- Fixed half of a padlock point: it locks a switch handle at OFF, whether the case's cover is open or shut.
- The handle swings level under the case. Datum: the handle's shaft axis, the arm's centre line at OFF, and the floor's outer face.
- Handle lug: 5 mm thick, 100 to 130 mm along the arm, its outer face 43 mm to the side of the centre line. It reaches 49 mm below the floor. Its 10 mm eye is 115 mm along and 38 mm down.
- From OFF the handle moves away from this side; the switch closes after 66 degrees.
- Load: 250 N pushed on the handle at 240 mm, with the padlock on. The switch spring holds 28 N·m of it, which leaves about 280 N at the eye. Bending is allowed, switching on is not.
- The case floor is 1.5 mm steel. Indoors.
- One per switch, 400 a year.

The lock has to work with the cover open, so the tab belongs to the case and not to the cover. It is welded under the floor next to the handle's lug.

An angle does this: 3 mm DC01, laser-cut, folded once and powder coated with the case. The upright is 30 mm wide and reaches 49 mm below the floor, as the lug does, and stands 1 mm from it at OFF. The two 10 mm eyes then line up, and the shackle passes through 9 mm in all. The 28 mm foot points away from the handle, out of its path.

A push against the padlock bends the upright at its root: 280 x 36.5 / 45 = about 230 MPa. DC01 can yield from about 140, so the tab may lean over a little. That is acceptable. The eye would have to travel 66 degrees on a 122 mm radius, some 140 mm, before the switch closed, and soft steel bends without breaking.

Below the eye 6 mm of metal remains, and the free corners are rounded to 8 mm.

The model, in OpenSCAD:

```openscad
// Padlock tab. Welded under the case beside the handle's lug, so that the padlock stays on while the cover is open.

$fn = 96;

HALF = 250;
BRACKET_T = 3;
// Along, across and down. The origin is on the handle's shaft axis, 1 mm below the floor's outer face; z points down.
PADLOCK_X = [100, 130];
PADLOCK_Y = -43;
PADLOCK_Z = 37;
PADLOCK_END = 48;
HUB_Z = HALF + 1;

seat = HALF - HUB_Z;
face = PADLOCK_Y - 1;
eps = 0.01;

function arc(c, r, from, to, steps = $fn / 4) =
    [for (i = [0:steps]) let (a = from + (to - from) * i / steps) c + r * [cos(a), sin(a)]];

// Bent sheet from lo to hi along x: a foot on the seat and an upright, with inside bend radius t.
module folded(lo, hi, t) {
    bend = [face - 2 * t, seat + 2 * t];
    translate([lo, 0, 0])
        rotate([90, 0, 90])
            linear_extrude(hi - lo)
                polygon(concat(
                    [[face - 28, seat]],
                    arc(bend, 2 * t, -90, 0),
                    [[face, PADLOCK_END], [face - t, PADLOCK_END]],
                    arc(bend, t, 0, -90),
                    [[face - 28, seat + t]]
                ));
}

// Cutter for the upright: the padlock's hole and the two rounded top corners.
module padlock_eye(d = 10, r = 8) {
    width = PADLOCK_X[1] - PADLOCK_X[0];
    translate([(PADLOCK_X[0] + PADLOCK_X[1]) / 2, face - BRACKET_T / 2, 0])
        rotate([90, 0, 0])
            linear_extrude(BRACKET_T + 2 * eps, center = true) {
                translate([0, PADLOCK_Z])
                    circle(d = d);
                for (side = [0, 1])
                    mirror([side, 0])
                        translate([width / 2 - r, PADLOCK_END - r])
                            difference() {
                                square(r + eps);
                                circle(r);
                            }
            }
}

difference() {
    folded(PADLOCK_X[0], PADLOCK_X[1], BRACKET_T);
    padlock_eye();
}
```
